Job: join a damper's eye to a sprung wheel arm so that an owner can change the damper without taking the track frame apart.

Taken from the damper's middle plane:
- Damper eye: 24 mm wide, 10 mm bore.
- Arm: two 4 mm plates, inner faces at ±12.5 mm, holes 10.2 mm.
- Frame plates stand beyond, with inner faces at ±24 mm. At the tightest place the pin is drawn out sideways through an 18 mm hole in one of them. The side plate and the outer return roller, whose back is 29.45 mm from the middle, cover that hole and are unbolted first; the frame stays together.
- Force from the damper: up to 3.8 kN in a jolt, with a few degrees of swing.
- Mud, rain, no lubrication.
- Common hand tools only.
- Six per robot, 720 a year.

A headed pin with a clip can be pushed in and drawn out from one side. The head is 16 mm across, so it passes the 18 mm hole, and 3 mm thick. That hole is centred on the pin as the empty robot stands. On a lifted robot the arm drops and takes the pin 6.4 mm off centre. Propping the arm back up would load the pin with 210 N from the damper's spring, so the damper's other pin, in the frame plates, is drawn first. The arm then lifts with the spring slack until the head meets the hole. A new damper is pinned to the arm first, then the arm is let down and the frame's pin pushed in. The shank is 9.95 mm and ends 21 mm from the middle, so the whole pin stays between the frame plates.

An 8 mm groove, 1.05 mm wide, takes a standard E-clip. It starts 33.5 mm from the head, while the arm measures 33 mm over its plates, so the pin has half a millimetre of end play and never clamps the arm.

With 3.8 kN on the eye, the pin bends with 1,900 × 8.5 / 97 = 166 MPa, which stainless 303 carries without hardening. It also stays free of rust, so the pin still comes out after years in mud. It is turned from bar and passivated.

CAD program (build123d, mm):

```python
"""Eye pin."""

from build123d import *

PLATE = 4  # thickness of the arm's plates
ARM_OFFSET = 12.5  # inner face of the arm's plates, from the damper's middle plane
EYE_PIN_D = 10
SHOULDER_D = 16
CLIP_GROOVE_D = 8
CLIP = 1


def outline(*corners):
    """A face through corners (x, y), or (x, y, radius) where one is rounded."""
    with BuildSketch() as sketch:
        Polygon(*[corner[:2] for corner in corners], align=None)
        for x, y, radius in (corner for corner in corners if len(corner) == 3):
            fillet(sketch.vertices().sort_by_distance((x, y, 0))[0], radius)
    face = sketch.face()
    return face if face.normal_at().Z > 0 else -face


def stepped(ends, diameters, bore=0, edge=0.5):
    """Half the section of a turned piece along z: one diameter between each two ends, its outer corners chamfered."""
    points, around = [(bore / 2, ends[0])], [0, *diameters, 0]
    for k, d in enumerate(diameters):
        for z, neighbour, inward in ((ends[k], around[k], 1), (ends[k + 1], around[k + 2], -1)):
            broken = [(d / 2 - edge, z), (d / 2, z + inward * edge)][::inward]
            points += broken if edge and d - neighbour > 2 * edge else [(d / 2, z)]
    return Plane.XZ * outline(*points, (bore / 2, ends[-1]))


EYE_CLIP = ARM_OFFSET + PLATE + 0.5


def clip_groove(z):
    """For an E-clip, DIN 6799."""
    revolve(Plane.XZ * outline((CLIP_GROOVE_D / 2, z), (9, z), (9, z + CLIP + 0.05), (CLIP_GROOVE_D / 2, z + CLIP + 0.05)), mode=Mode.SUBTRACT)


face = ARM_OFFSET + PLATE
clip = EYE_CLIP
diameter = EYE_PIN_D - 0.05

with BuildPart() as pin:
    revolve(stepped((-face - 3, -face, clip + 4), (SHOULDER_D, diameter)))
    clip_groove(clip)

result = pin.part
```
